Two of these axles carry a small pool cleaner on four free wheels, in chlorinated water with sand. That makes 60,000 a year.

Measure along the axle from its middle. The wheels run at ±134 mm. Their bores are 8.2 mm at the narrowest, and the outer faces of their hubs lie at ±143.0 mm. Each wheel is kept on by a washer of 4.3 × 12 × 1 mm under an M4 × 8 screw with a locking patch, and it must keep a little end float when the screw is tight. Between the wheels the axle passes through supports with 8.2 mm bores and is pushed in from one side.

The worst load comes when the machine is set down full of water. The supports then press down with 66 N at −58.5 mm and 9 N at +58.5 mm, and the wheels carry that. One axle design must serve front and rear.

Bending decides the diameter. The wheel nearer the 66 N carries 50 N, so the moment is 50 × (134 − 58.5) = 3,800 N mm. An 8 mm bar has a section modulus of 50 mm³ and sees 75 MPa. A 6 mm bar would see about 180 MPa, close to the yield of soft stainless steel, and would leave only 1 mm of wall round an M4 thread.

I use 316 stainless for the chlorine, as bright bar. Its drawn surface is the bearing surface, so only the ends need turning.

The length is 286.6 mm. Each end stands 0.3 mm proud of the wheel's hub face, so the washer clamps on the steel and the wheel stays free.

The M4 threads are 9 mm deep in holes of 12.5 mm. The screw enters 7 mm, so it never runs out of thread. Chamfers of 0.5 mm help the axle through its row of bores. Both ends are alike, so it cannot be fitted the wrong way round.

CAD program (build123d, mm):

```python
"""Axle."""

import math
from build123d import *

LEAD_IN = 0.5
AXLE_D, AXLE_L, AXLE_THREAD = 8, 286.6, (4, 0.7, 9, 12.5)  # an M4 in each end: pitch, depth of thread and of hole


def tan(angle):
    return math.tan(math.radians(angle))


def outline(points, radius=0.0):
    """A polygon that faces +Z. A third number in a point rounds that corner; radius rounds the others."""
    flat = [p[:2] for p in points]
    turning = sum(a[0] * b[1] - a[1] * b[0] for a, b in zip(flat, flat[1:] + flat[:1]))
    face = Face(Wire.make_polygon(flat if turning > 0 else flat[::-1]))
    for point in points:
        if r := point[2] if len(point) > 2 else radius:
            face = face.fillet_2d(r, [face.vertices().sort_by_distance(point[:2])[0]])
    return face


def turned(points):
    """A profile in r and z, revolved."""
    return Solid.revolve(Plane.XZ * outline(points), 360, Axis.Z)


def cut(solids):
    add(solids, mode=Mode.SUBTRACT)


(d, pitch, thread, depth), end = AXLE_THREAD, AXLE_L / 2
r = (d - pitch) / 2
hole = turned([(0, end), (d / 2, end), (d / 2, end - thread), (r, end - thread), (r, end - depth + r * tan(31)), (0, end - depth)])
with BuildPart() as axle:
    Cylinder(AXLE_D / 2, AXLE_L)
    chamfer(axle.edges().filter_by(GeomType.CIRCLE), LEAD_IN)
    cut([hole, hole.mirror(Plane.XY)])

result = axle.part
```
